A bench-top laboratory machine has a welded base, and this member closes its rear and carries the back edge of a 3 mm deck. It runs between two end members whose inner faces are 1,832 mm apart and which are 70 mm high, tops level with the deck's seat; six cross members butt against its front. Measured from mid-length and from the deck's seat, M4 deck screws come down at 0, ±445 and ±890, 20 mm in front of the rear face, and M4 screws for a back panel enter that face at 0 and ±600, 35 mm down. The load is 400 N spread along it, with a sag of at most 0.5 mm. We need 150 a year.

The sag decides the section. A tube 70 high, 40 wide and 4 thick has I = (40 x 70³ - 32 x 62³) / 12 = 508,000 mm⁴, less 32,000 for its round corners, which leaves 476,000, and sags 5 x 400 x 1832³ / (384 x 210,000 x 476,000) = 0.32 mm even if its ends were free to turn. At 70 high its ends also meet the end members edge to edge for welding.

Mild steel S235 welds readily and is stocked as rectangular tube, so the part is only sawn to 1,832 mm, drilled and tapped. The 4 mm wall holds nearly six turns of an M4 thread, so neither the five deck screws nor the three panel screws need a nut inside a closed tube. It is powder coated with the finished base.

The model, in CadQuery:

```python
"""Rear rail. The origin lies at mid-length on the tube's axis, 35 mm below the deck's seat and 20 mm in front of the rear face."""

import cadquery as cq

DECK_X = 956
TUBE_W, TUBE_H, TUBE_WALL = 40, 70, 4  # welded base of rectangular tube
RAIL_X = DECK_X - TUBE_W
DECK_SCREW_X = (-890, -445, 0, 445, 890)
WALL_SCREW_X = (-600, 0, 600)


def box_tube(length, w, h, wall):
    outer = cq.Workplane("XY").box(length, w, h).edges("|X").fillet(1.5 * wall)
    inner = cq.Workplane("XY").box(length, w - 2 * wall, h - 2 * wall).edges("|X").fillet(0.5 * wall)
    return outer.cut(inner)


def long_rail():
    return (
        box_tube(2 * RAIL_X, TUBE_W, TUBE_H, TUBE_WALL)
        .copyWorkplane(cq.Workplane("XY", origin=(0, 0, TUBE_H / 2)))
        .pushPoints([(x, 0) for x in DECK_SCREW_X])
        .circle(4 / 2)
        .cutBlind(-TUBE_WALL)
    )


def make_rear_rail():
    return (
        long_rail()
        .copyWorkplane(cq.Workplane("XZ", origin=(0, TUBE_W / 2, 0)))
        .pushPoints([(x, 0) for x in WALL_SCREW_X])
        .circle(4 / 2)
        .cutBlind(TUBE_WALL)
    )


result = make_rear_rail()
```
